Design the block that carries the lower end of a ball screw, between a belt housing and a cylinder barrel. A platform's legs use 300 of them a year.

Heights are from the belt housing's top face.

- Below: a 60 mm bore in the belt housing centres the block.
- Above, at 34 mm: the barrel, 75 mm square with a 63 mm bore, to be centred and sealed against dust and grease.
- Four M8 screws on a 56.5 mm square run from the belt housing into the barrel.
- Bearings: a pair 35 mm across, from 2 to 24 mm, held from below by a ring with four M4 screws on a 46 mm circle.
- The 20 mm screw passes through, with a 20 × 30 × 5 shaft seal above the bearings.
- A round bumper, 35 mm across, snaps in on top. It needs a seat 4 mm deep with its floor at 38 mm, and a groove there 1 mm deep and 1.6 mm wide.
- Thrust: 12 kN either way.

Bearings, belt housing and barrel must share one axis. I mill a 75 mm square block of 6061-T6, then turn it. The register, the bearing seat and the seal seat are cut in one chucking, so they run true to each other. The barrel's spigot faces the other way. To finish it I turn the block round and hold it on an expanding mandrel in the bearing seat, so that the spigot shares that axis.

The bearings stop against a shoulder between 35 and 30 mm. Its area is 255 mm², so 12 kN gives 47 N/mm², well inside what 6061-T6 bears. The 30 mm bore above it is the seal's seat, so one step serves both. A 24 mm throat leaves 2 mm round the screw.

The register is 59.96 mm and 3 mm high. The upper spigot is 62.9 mm and 8 mm long, with a groove for a 60 × 2 O-ring; the barrel squeezes the ring from 2 to 1.5 mm. The bumper's seat is sunk in the same spigot, so it costs no length. The M8 screws pass through plain 9 mm holes, which clamp the block without threads of its own.

CAD program (CadQuery, mm):

```python
"""Bearing housing."""

import math
import cadquery as cq

YOKE_H = 32  # heights named _Z start at the leg's lower joint, this far below the belt housing's cover; the part's own z = 0 lies at MOTOR_Z, the belt housing's top face
FIT = 0.04  # play of a pilot in its bore
LEAD_IN = 0.5
COVER_T, HOUSING_H = 10, 40
HOUSING_Z = YOKE_H + COVER_T
MOTOR_Z = HOUSING_Z + HOUSING_H
BARREL_W = 75
TIE_PITCH = 56.5
BARREL_Z = 116
CAP_R = 8
SPIGOT_D, ORING_GROOVE_D, ORING_GROOVE_W, ORING_AT = 62.9, 60, 2.7, 4  # O-ring 60 x 2
REAR_BUMPER = (35, 24, 17)
BUMPER_SUNK = 4
BARB_GROOVE = 1
BARB_GROOVE_W = 1.6
REGISTER_D, REGISTER_H, REAR_SPIGOT = 60, 3, 8
BEARING_D = 35
BEARING_W = 11
BEARING_Z = 84
SHOULDER_Z = BEARING_Z + 2 * BEARING_W
SEAL_D, SEAL_W, SEAL_Z, THROAT_D = 30, 5, 107, 24
RETAINER_PCD = 46
RETAINER_THREAD = (9, 12)
TAP_DRILL = {4: 3.3, 5: 4.2, 6: 5, 8: 6.8, 12: 10.2}
CLEARANCE = {4: 4.5, 5: 5.5, 6: 6.6, 8: 9}


def ring(diameter, start=45, count=4):
    """Holes evenly spaced on a circle."""
    turns = [math.radians(start + 360 * k / count) for k in range(count)]
    return [(diameter / 2 * math.cos(turn), diameter / 2 * math.sin(turn)) for turn in turns]


TIE_SCREWS = ring(TIE_PITCH * math.sqrt(2))


def turned(*points):
    """A turned piece, from its half section as (radius, height)."""
    return cq.Workplane("XZ").polyline(points).close().revolve(360, (0, 0, 0), (0, 1, 0))


def tapped(body, points, size, depth, drilled):
    """Blind threads with their tapping holes, in the underside."""
    for diameter, deep in ((size, depth), (TAP_DRILL[size], drilled)):
        body = body.faces("<Z").workplane(origin=(0, 0, 0)).pushPoints(points).hole(diameter, deep)
    return body


def barrel_spigot(length, seated):
    """The half section of a spigot in the barrel, from its shoulder to the floor of the bumper's seat."""
    seat, floor = seated[0] / 2, length - BUMPER_SUNK
    r, groove = SPIGOT_D / 2, (ORING_AT - ORING_GROOVE_W / 2, ORING_AT + ORING_GROOVE_W / 2)
    return [(0, 0), (r, 0), (r, groove[0]), (ORING_GROOVE_D / 2, groove[0]), (ORING_GROOVE_D / 2, groove[1]), (r, groove[1]), (r, length - LEAD_IN), (r - LEAD_IN, length),
            (seat + LEAD_IN, length), (seat, length - LEAD_IN), (seat, floor + BARB_GROOVE_W), (seat + BARB_GROOVE, floor + BARB_GROOVE_W), (seat + BARB_GROOVE, floor), (0, floor)]


BEARING_HOUSING_H = BARREL_Z - MOTOR_Z

housing = (
    cq.Workplane("XY")
    .rect(BARREL_W, BARREL_W)
    .extrude(BEARING_HOUSING_H)
    .edges("|Z")
    .fillet(CAP_R)
    .faces("<Z")
    .workplane(origin=(0, 0, 0))
    .pushPoints(TIE_SCREWS)
    .hole(CLEARANCE[8])
)
housing = housing.union(turned(*[(r, BEARING_HOUSING_H + z) for r, z in barrel_spigot(REAR_SPIGOT, REAR_BUMPER)]))
r = (REGISTER_D - FIT) / 2
housing = housing.union(turned((0, -REGISTER_H), (r - LEAD_IN, -REGISTER_H), (r, LEAD_IN - REGISTER_H), (r, 0), (0, 0)))

# bearing bore, seal seat and throat
bearing, seal, throat = BEARING_D / 2, SEAL_D / 2, THROAT_D / 2
shoulder, seal_end = SHOULDER_Z - MOTOR_Z, SEAL_Z + SEAL_W - MOTOR_Z
top = BEARING_HOUSING_H + REAR_SPIGOT
housing = housing.cut(turned(
    (0, -REGISTER_H), (bearing + LEAD_IN, -REGISTER_H), (bearing, LEAD_IN - REGISTER_H), (bearing, shoulder),
    (seal, shoulder), (seal, seal_end), (throat, seal_end), (throat, top), (0, top),
))
housing = tapped(housing, ring(RETAINER_PCD, 0), 4, *RETAINER_THREAD)

result = housing
```
